A hand hole in the back of a robot's elbow casting lets a fitter guide cables to the motors above. It needs a lid.

- Hole: 50 mm wide and 60 high, with rounded corners, in a flat, painted, as-cast face.
- Threads in that face: four M6, at ±34 across and ±37 up from the hole's centre.
- Room: the face's nearest edge is 55 from the hole's centre, to one side.
- Duty: keeps out scrap and splashes, and takes a knock from a tool. It carries nothing.
- Opened a few times in the robot's life, by the operator's own fitters.
- 120 a year.

This is a flat lid, so the work goes into keeping it simple. It is laser-cut from 4 mm DD11, which stays flat under four screws and shrugs off a dropped spanner. Cold-rolled DC01 is normally sold only up to 3 mm, 1 short of this lid, so the sheet is hot-rolled. It is ordered pickled, which leaves no mill scale under the paint.

The outline is 92 square with R8 corners. That covers the hole by 21 mm at the sides and 16 above and below, and stays 9 short of the face's edge. The screws' holes are 6.6 for M6, which leaves 0.3 all round for the scatter of threads in a cast face. Between each hole and the rim there are at least 5.7 mm of steel.

The edges are tumbled and the lid is painted. There are no bends, threads or captive parts, so a lost one can be cut again from a sketch.

The model, in build123d:

```python
"""Cable cover."""

import math
from collections import namedtuple
from build123d import *

PITCH = {3: 0.5, 4: 0.7, 5: 0.8, 6: 1, 8: 1.25, 10: 1.5, 12: 1.75, 16: 2, 20: 2.5, 24: 3, 25: 1.5}
CLEARANCE = {3: 3.4, 4: 4.5, 5: 5.5, 6: 6.6, 8: 9, 10: 11, 12: 13.5, 16: 17.5, 20: 22, 24: 28}
HEAD_D = {3: 5.5, 4: 7, 5: 8.5, 6: 10, 8: 13, 10: 16, 12: 18, 16: 24, 20: 30, 24: 36}  # ISO 4762
SHEET_T = 3


def sin(angle):
    return math.sin(math.radians(angle))


def cos(angle):
    return math.cos(math.radians(angle))


def polar(r, angle):
    return r * cos(angle), r * sin(angle)


def up(z):
    return Pos(0, 0, z)


def grid(at, x, y):
    return [at * Pos(i * x / 2, j * y / 2) for i in (-1, 1) for j in (-1, 1)]


Round = namedtuple("Round", "u v r")  # an outline runs round this circle
Drilled = namedtuple("Drilled", "at d depth tap ream sink", defaults=[0, False, 0])  # at: the mouth; tap: depth of thread; sink: diameter of a lead-in
Sunk = namedtuple("Sunk", "at d depth")  # a screw head's counterbore; at: its floor


class Bolts(namedtuple("Bolts", "d length grip places")):
    """Cap screws of one joint, class 12.9, fitted with thread locker, which also seals those that pass through grease. places: under the heads; grip: from there to the tapped face."""

    def on(self, at):
        return self._replace(places=[at * place for place in self.places])

    def clear(self, sunk=0, lift=0):
        bores = [Sunk(place, HEAD_D[self.d] + 2, sunk) for place in self.places if sunk]
        return [Drilled(place * up(sunk + lift), CLEARANCE[self.d], sunk + lift + self.grip + 4) for place in self.places] + bores

    def tapped(self, through=0):
        thread = through + 2.5 * PITCH[self.d] if through else self.length - self.grip + 2 * PITCH[self.d]
        return [tap(place * up(-self.grip), self.d, thread) for place in self.places]


def tap(at, d, thread):
    return Drilled(at, d, thread + 2.5 * PITCH[d], thread)


def oblong(u0, u1, v0, v1, r=12):
    return [(u0, v0, r), (u1, v0, r), (u1, v1, r), (u0, v1, r)]


def outline(corners, inset=0.0):
    """A closed wire through corners (u, v, fillet radius) and round circles."""
    if len(corners) == 1:
        return Wire.make_circle(corners[0].r - inset, Plane((corners[0].u, corners[0].v, 0)))
    if sum(a[0] * b[1] - b[0] * a[1] for a, b in zip(corners, [*corners[1:], corners[0]])) < 0:
        corners = corners[::-1]
    spots = [(Vector(c[0], c[1]), c.r if isinstance(c, Round) else 0) for c in corners]
    normals = [math.degrees(math.atan2((q - p).Y, (q - p).X) - math.acos((r - s) / (q - p).length)) for (p, r), (q, s) in zip(spots, [*spots[1:], spots[0]])]
    arcs = []
    for k, (corner, (centre, r)) in enumerate(zip(corners, spots)):
        turn = (normals[k] - normals[k - 1]) % 360
        if not r:
            turn -= 360 * (turn > 180)
            r = math.copysign(corner[2], turn)
            centre -= Vector(*polar(r / cos(turn / 2), normals[k - 1] + turn / 2))
        arcs.append([centre + Vector(*polar(r - inset, normals[k - 1] + turn * part)) for part in (0, 0.5, 1)])
    return Wire([edge for arc, after in zip(arcs, [*arcs[1:], arcs[0]]) for edge in (Edge.make_three_point_arc(*arc), Edge.make_line(arc[2], after[0]))])


def rod(d, low, high, at=Pos()):
    return at * Solid.make_cylinder(d / 2, high - low, Plane.XY.offset(low))


def cut(*solids):
    add(list(solids), mode=Mode.SUBTRACT)


PANEL_T = 4  # hot-rolled DD11, pickled; cold-rolled DC01 normally ends at 3
BACK_OUTLINE, BACK_BOLTS = oblong(-46, 46, -46, 46, 8), Bolts(6, 16, PANEL_T, grid(up(PANEL_T), 68, 74))


def pierce(holes):
    cut(*(rod(hole.d, -SHEET_T - 2, 1, hole.at) for hole in holes))


def local(at):
    return [round(v, 4) for v in at.position]


def thread(at, d, deep, male=False, pitch=None):
    return {"male": male, "d": d, "pitch": pitch or PITCH[d], "from": local(at), "to": local(at * up(-deep))}


with BuildPart() as cover:
    extrude(Face(outline(BACK_OUTLINE)), PANEL_T, dir=(0, 0, 1))
    pierce(BACK_BOLTS.clear())

result = cover.part
```
